This part roofs a racing quadcopter's electronics and carries its battery. Datum: the aircraft's centre, x sideways, y to the rear, in mm.

- It rests on eight posts, 5 across, with M3 screws from above: (±11, −69), (±13, −38), (±13, 38), (±11, 67).
- A 180 g battery presses on it with 18 N, mostly between the middle posts. It lies on a rubber pad 3 thick, glued to the plate and notched in each side at y = 3, 16 and 38. A 20 wide strap loops round the plate.
- An action camera of 130 g sits near y = −38.
- The pilot's camera pivots at (0, −59), 10.5 below the plate's underside. Its lens head is 14 across, reaches 11.7 from the pivot and must tilt up to 45°.
- Propeller tips sweep circles of 127 round (±84, ±82), a little lower than the plate. Keep 4 clear of them in plan.
- Wires are tied down between the rear posts.
- Low mass matters. 400 a year.

I start from the battery. Taken as one force midway between the middle posts, 76 mm apart, 18 N bends the plate with 342 N mm. Two side rails, each 7.5 × 2 mm, see 34 MPa, far below the yield of 6061-T6. So 2 mm sheet can lose material: three 17 mm square windows with 3 mm corners save about 4.6 g.

The plate is drilled, routed and anodised. It is 32 mm wide, swelling to 34 mm at the middle posts and narrowing to 30.5 mm at the ends. Every post's axis keeps 4 mm to the edge, and the blades pass about 6 mm from the end corners.

At 45° the lens head comes up through the plate's level. It is 12.5 mm wide where it meets the underside, so the nose has a notch 13.5 mm wide and 17.5 mm deep.

Two slots at the tail take a cable tie. A shallow notch is cut in each side at y = 16.

CAD program (FreeCAD, mm):

```python
"""Top plate."""

import math

import FreeCAD as App
import Part
from FreeCAD import Vector

PLATE_T = 2
M3_CLEAR = 3.2
NOSE_POST, MID_POST, TAIL_POST = (11, -69), (13, 38), (11, 67)
POSTS = [(s * x, y) for x, y in (NOSE_POST, (MID_POST[0], -MID_POST[1]), MID_POST, TAIL_POST) for s in (-1, 1)]
NOSE_Y, TAIL_Y = -73, 71.5
POST_MARGIN = 4
TOP_WINDOW_W, TOP_WINDOW_L, TOP_WINDOW_R, TOP_WINDOW_AT = 17, 17, 3, (3.5, 24, 44.5)  # lighten the plate under the pad
TOP_W, TOP_END_W = 32, 30.5
NOTCH_W, NOTCH_Y = 13.5, -55.5  # camera notch
SIDE_NOTCH_R, SIDE_NOTCH_DEEP = 3, 2
SLOT_X, SLOT_Y, SLOT_L, SLOT_W = 3.5, 66.5, 6, 2.5  # for a cable tie
PAD_NOTCHES = (3, 16, MID_POST[1])


def rounded_outline(corners):
    """A face through corners (x, y, radius)."""
    points = [Vector(x, y, 0) for x, y, r in corners]
    arcs = []
    for i, p in enumerate(points):
        r = corners[i][2]
        u = (points[i - 1] - p).normalize()
        v = (points[(i + 1) % len(points)] - p).normalize()
        half_angle = u.getAngle(v) / 2
        setback = r / math.tan(half_angle)
        middle = p + (u + v).normalize() * (r / math.sin(half_angle) - r)
        arcs.append((p + u * setback, middle, p + v * setback))
    edges = []
    for i, (start, middle, end) in enumerate(arcs):
        edges.append(Part.Arc(start, middle, end).toShape())
        edges.append(Part.LineSegment(end, arcs[(i + 1) % len(arcs)][0]).toShape())
    return Part.Face(Part.Wire(edges))


def both_sides(half):
    return half + [(-x, y, r) for x, y, r in reversed(half)]


def cable_tie_slots():
    slots = []
    r = SLOT_W / 2
    top, bottom = SLOT_Y + SLOT_L / 2, SLOT_Y - SLOT_L / 2
    for x in (-SLOT_X, SLOT_X):
        a, b = Vector(x + r, bottom + r, 0), Vector(x + r, top - r, 0)
        c, d = Vector(x - r, top - r, 0), Vector(x - r, bottom + r, 0)
        slots.append(Part.Face(Part.Wire([
            Part.LineSegment(a, b).toShape(),
            Part.Arc(b, Vector(x, top, 0), c).toShape(),
            Part.LineSegment(c, d).toShape(),
            Part.Arc(d, Vector(x, bottom, 0), a).toShape()])))
    return slots


def window(y):
    w, l = TOP_WINDOW_W / 2, TOP_WINDOW_L / 2
    return rounded_outline([(sx * w, y + sy * l, TOP_WINDOW_R) for sx, sy in ((-1, -1), (1, -1), (1, 1), (-1, 1))])


ear = lambda y: [(TOP_W / 2, y - POST_MARGIN, 4), (MID_POST[0] + POST_MARGIN + 0.3, y, 5), (TOP_W / 2, y + POST_MARGIN, 4)]
side_notch = [(TOP_W / 2, PAD_NOTCHES[1] - SIDE_NOTCH_R - 1, 1.5), (TOP_W / 2 - SIDE_NOTCH_DEEP - 1, PAD_NOTCHES[1], SIDE_NOTCH_R),
              (TOP_W / 2, PAD_NOTCHES[1] + SIDE_NOTCH_R + 1, 1.5)]
outline = rounded_outline(both_sides([
    (NOTCH_W / 2, NOTCH_Y, 5), (NOTCH_W / 2, NOSE_Y, 4), (TOP_END_W / 2, NOSE_Y, 4),
    *ear(-MID_POST[1]), *side_notch, *ear(MID_POST[1]), (TOP_END_W / 2, TAIL_Y, 4)]))
up = Vector(0, 0, PLATE_T)
plate = outline.extrude(up)

holes = [Part.makeCylinder(M3_CLEAR / 2, PLATE_T, Vector(x, y, 0)) for x, y in POSTS]
slots = [slot.extrude(up) for slot in cable_tie_slots()]
windows = [window(y).extrude(up) for y in TOP_WINDOW_AT]
plate = plate.cut(holes + slots + windows)

result = plate
Part.show(result)
```
